A stirrer shaft hangs from two bearings above a vessel's lid and has no support in the culture. Heights are from the lid's top.

1. Bearings 6001 (12 x 28 x 8) at 6 to 14 and 53 to 61, with a spacer of 12.1 mm bore between them and a DIN 471 12 x 1 circlip above. The shaft goes in from the top.
2. Coupling: 10 mm bore, from 76.5 to 105.5, with an M5 set screw at 82.
3. Face seal for a 16 mm shaft, below −20. Its collar rests on a 3 mm m6 cross pin at −43.5.
4. Two impellers, 0.12 kg each, 16 mm bore and 18 mm high, centred at −292 and −414. The lower one must go down a further 15 mm. A gas ring lies at −461.
5. 0.5 N m, up to 800 rpm; first bending mode at least 1.5 times that.
6. Culture, steam at 121 °C. 300 a year.

Stiffness decides the thick end and the bearings the thin one. The wetted part is 15.95 mm in diameter, down to −440, so the lower impeller can drop 17 mm and the gas ring stays 21 mm away.

With 424 mm of overhang and 47 mm between bearings, the stiffness at the lower impeller is 17 N/mm. With about 0.39 kg moving, the first mode is √(17 400 / 0.39) / 2π = 34 Hz in air, against 20 Hz asked.

The material is 316, turned from ground bar. All steps are at the top: a shoulder at 6 for the lower bearing, 12.01 mm seats for a light press, then 9.98 mm for the coupling. Between the seats the shaft is relieved to 11.7 mm, so the lower ring isn't pressed over the whole length and only short seats are ground.

The cross hole is reamed to 2.99 mm to grip the pin. A flat, 0.5 mm deep and 8 mm long, takes the coupling's screw. The wet length is electropolished with the seats masked.

CAD program (OpenSCAD, mm):

```openscad
// Shaft.

$fn = 96;

PLAY = 0.05;
BEARING_BORE = 12;
BEARING_T = 8;
BEARING_Z = [6, 53];
BEARING_TOP = BEARING_Z[1] + BEARING_T;
SHAFT_D = 16;
SHAFT_END = -440;
SHAFT_TOP = 103;
SHAFT_FLAT = 0.5;
FLAT_LENGTH = 8;
CLIP_GROOVE = 11.5;  // DIN 471 12 x 1
CLIP_SLOT = 1.1;
COUPLING_BORE = 10;
COUPLING_Z = 76.5;
COUPLING_COLLAR = 11;
SHAFT_NECK = 11.7;  // relieved between the bearings
NECK_Z = [BEARING_Z[0] + BEARING_T + 1, BEARING_Z[1] - 1];
SHAFT_STEPS = [
    [SHAFT_D - PLAY, SHAFT_END, BEARING_Z[0]],
    [BEARING_BORE + 0.01, BEARING_Z[0], BEARING_TOP + 3],
    [COUPLING_BORE - 0.02, BEARING_TOP + 3, SHAFT_TOP]
];
SEAT_Z = -20;
FACE_T = 5;
SPRING_FITTED = 14;
SEAL_COLLAR_T = 4;
SEAL_PIN_D = 3;
PIN_SUNK = 1;
SEAL_PIN_HOLE = SEAL_PIN_D - 0.01;  // a press fit for the m6 pin
SEAL_COLLAR_Z = SEAT_Z - FACE_T - SPRING_FITTED - SEAL_COLLAR_T;
SEAL_PIN_Z = SEAL_COLLAR_Z + PIN_SUNK - SEAL_PIN_D / 2;

// Half section from an outline of [diameter, z] points.
module outline(points) {
    polygon([for (p = points) [p[0] / 2, p[1]]]);
}

// A diameter from z0 to z1, with chamfers at its low and high end.
module step(d, z0, z1, low = 0, high = 0) {
    outline([[0, z0], [d - 2 * low, z0], [d, z0 + low],
             [d, z1 - high], [d - 2 * high, z1], [0, z1]]);
}

module groove(root, z0, z1) {
    outline([[root, z0], [2 * root, z0], [2 * root, z1], [root, z1]]);
}

module neck(seat, low, high) {
    outline([[seat, low], [SHAFT_NECK, low + 1], [SHAFT_NECK, high - 1],
             [seat, high], [SHAFT_D, high], [SHAFT_D, low]]);
}

module radial_hole(d, z, reach) {
    translate([0, 0, z])
        rotate([0, 90, 0])
            cylinder(d = d, h = 2 * reach, center = true);
}

module shaft() {
    difference() {
        rotate_extrude()
            difference() {
                union()
                    for (s = SHAFT_STEPS)
                        step(s[0], s[1], s[2], low = s[1] == SHAFT_END ? 1 : 0, high = 0.5);
                groove(CLIP_GROOVE, BEARING_TOP, BEARING_TOP + CLIP_SLOT);
                neck(SHAFT_STEPS[1][0], NECK_Z[0], NECK_Z[1]);
            }
        radial_hole(SEAL_PIN_HOLE, SEAL_PIN_Z, SHAFT_D);
        translate([COUPLING_BORE / 2 - SHAFT_FLAT, -COUPLING_BORE / 2,
                   COUPLING_Z + COUPLING_COLLAR / 2 - FLAT_LENGTH / 2])
            cube([2, COUPLING_BORE, FLAT_LENGTH]);
    }
}

shaft();
```
